- Purpose: centre a small servo motor in its machine, hold the shaft seal and clamp the front bearing's outer ring. It must come off forward over the shaft when the seal is renewed.
- Datum: the motor's mounting face, stations positive rearward.
- Machine hole: 30 H7. The ring stands 3 mm proud, with nothing beyond its front face.
- Flange recess: 30.002–30.018 mm across, floor at 5.95, with three M2.5 threads on a 24 mm circle, 120° apart.
- Bearing: outer ring 19 mm across, front face at 5.8.
- Seal: 8 × 18 × 4 mm, steel case, from 1 to 5.
- A circlip on the shaft sweeps 14 mm across, from 4.5 to 5.3.
- Allowed offset between pilot and recess: 0.02 mm.
- Hosed-down surroundings, IP65, also past the screws.
- Yearly need: 30,000.

Pilot, recess fit and seal seat must share one axis, so the ring is turned from 6061 bar with all three cut in one chucking. One outside diameter, held to 29.979–29.994 mm, serves the machine's hole and the recess. The worst offset in the recess is half of 30.018 − 29.979, or 0.02 mm.

It is 8.8 mm long and ends at station 5.8. It therefore meets the bearing 0.15 mm before it would touch the recess floor. The 18 mm bore takes the seal from the front, against a 0.8 mm lip. The lip's 15.6 mm opening clears the circlip by 0.8 mm all round.

Countersinks keep the screw heads flush. A groove 0.75 mm deep squeezes a 1 mm O-ring by about a quarter. Behind each screw hole a pocket 4.8 mm across and 0.65 mm deep takes a small O-ring, squeezed 20 %, so water can't follow the threads.

The part in build123d (millimetres):

```python
"""Front ring. The machine's pilot; it holds the lip seal and clamps the front bearing against the flange's shoulder.

z points rearward from the ring's front face, which lies 3 mm ahead of the mounting face: z = station + 3.
"""

import math
from build123d import *

LEAD_IN = 0.4
EDGE = 0.3
GROOVE_W = 1.5
GROOVE_DEPTH = 0.75
PILOT_D = 30
PILOT_H = 3
FRONT_BEARING_AT = 5.8
RING_PLAY = 0.01
RING_BORE = 18
RING_LIP_D = 15.6
RING_GROOVE_AT = 2.4
RING_SCREW_CIRCLE = 12
RING_SCREW_ANGLES = (60, 180, 300)
RING_SCREW_HOLE = 2.7
RING_SINK = 5.2
RING_SCREW_SEAL = (4.8, 0.65)  # pocket for an O-ring round each screw: across, deep
SEAL_AT = 1
SEAL_W = 4
DOWN = (Align.CENTER, Align.CENTER, Align.MAX)


def polar(radius, angle, z=0):
    return (radius * math.cos(math.radians(angle)), radius * math.sin(math.radians(angle)), z)


def half_section(points):
    """The half section (radius, z) of a round piece."""
    with BuildSketch(Plane.XZ) as section:
        Polygon(*points, align=None)
    return section.sketch


def seal_groove(d, z, width=GROOVE_W, depth=GROOVE_DEPTH):
    """Section of an O-ring groove in a spigot of diameter d, from z rearward."""
    return half_section([(d / 2 - depth, z), (d / 2 + 1, z), (d / 2 + 1, z + width), (d / 2 - depth, z + width)])


RING_L = PILOT_H + FRONT_BEARING_AT
RING_OUTSIDE = [((PILOT_D - RING_PLAY) / 2 - EDGE, 0), ((PILOT_D - RING_PLAY) / 2, EDGE), ((PILOT_D - RING_PLAY) / 2, RING_L - LEAD_IN), ((PILOT_D - RING_PLAY) / 2 - LEAD_IN, RING_L)]
RING_INSIDE = [(RING_BORE / 2 + 0.2, 0), (RING_BORE / 2, 0.5), (RING_BORE / 2, PILOT_H + SEAL_AT + SEAL_W), (RING_LIP_D / 2, PILOT_H + SEAL_AT + SEAL_W), (RING_LIP_D / 2, RING_L)]

with BuildPart() as ring:
    revolve(half_section(RING_OUTSIDE + RING_INSIDE[::-1]), Axis.Z)
    revolve(seal_groove(PILOT_D, PILOT_H + RING_GROOVE_AT), Axis.Z, mode=Mode.SUBTRACT)
    with Locations(*[Location(polar(RING_SCREW_CIRCLE, a), (180, 0, 0)) for a in RING_SCREW_ANGLES]):
        CounterSinkHole(RING_SCREW_HOLE / 2, RING_SINK / 2, RING_L, 90)
    with Locations(*[polar(RING_SCREW_CIRCLE, a, RING_L) for a in RING_SCREW_ANGLES]):
        Cylinder(RING_SCREW_SEAL[0] / 2, RING_SCREW_SEAL[1], align=DOWN, mode=Mode.SUBTRACT)

result = ring.part
```
